Two small wheels carry the tail of a 10 kg robotic mower over grass and paving, 60,000 wheels a year in all. Each runs on the plain end of a bent steel rod and swivels freely with it.

Datum: the wheel's middle plane on the axle's line.

- Axle: 8 mm bright stainless rod, 32 mm above the ground.
- Retaining washers stop the wheel at 12.3 mm on either side.
- The rod bends round the wheel: it runs past 22 mm to one side and crosses over the top 38 mm from the axle.
- Load: at worst the whole 98 N on one wheel; speed 0.37 m/s.
- No lubrication; mud, sand, and hosing. It shouldn't dig into the turf as it swivels.

At this speed a 64 mm wheel turns 1.8 times a second, so the bore slides on the rod at only 0.046 m/s. Under 98 N the mean pressure is 98 / (8 x 24) = 0.5 MPa, and more in the middle, where the bore is narrowest. That is low enough to do without a bearing that grit would ruin; wear is still to be tested. PP needs no grease and doesn't swell in water.

- The hub is 24 mm long, leaving 0.3 mm to the washer on each side.
- The bore widens from 8.24 mm in the middle to 8.5 mm at the ends. It releases from both mould halves and lets sand out.
- The rim is 22 mm wide and spreads the load on soft ground. It is crowned, 64 mm across in the middle and 62 mm at rounded edges, so the edges don't cut in when it swivels.
- A 3 mm web in the middle joins hub and rim. Both sides are open and alike, so walls stay thin, and the wheel fits either way round.
- The rod overhead clears the tread by 6 mm.

The model, in CadQuery:

```python
"""Castor wheel."""

import cadquery as cq

CASTOR_R = 32
STEM_D = 8

half = [(STEM_D / 2 + 0.25, 12), (7, 12), (7.3, 1.5), (CASTOR_R - 3.8, 1.5), (CASTOR_R - 3.6, 11), (CASTOR_R - 1, 11)]
bore = (STEM_D / 2 + 0.12, 0)
tread = (CASTOR_R + 0.05, 0)

wheel = (
    cq.Workplane("XZ")
    .polyline([bore, *[(r, -z) for r, z in half], tread, *half[::-1]])
    .close()
    .revolve(360, (0, 0, 0), (0, 1, 0))
    .edges(cq.selectors.RadiusNthSelector(-2))
    .fillet(1.5)
    .edges(cq.selectors.RadiusNthSelector(-1))
    .fillet(12)
)

result = wheel
```
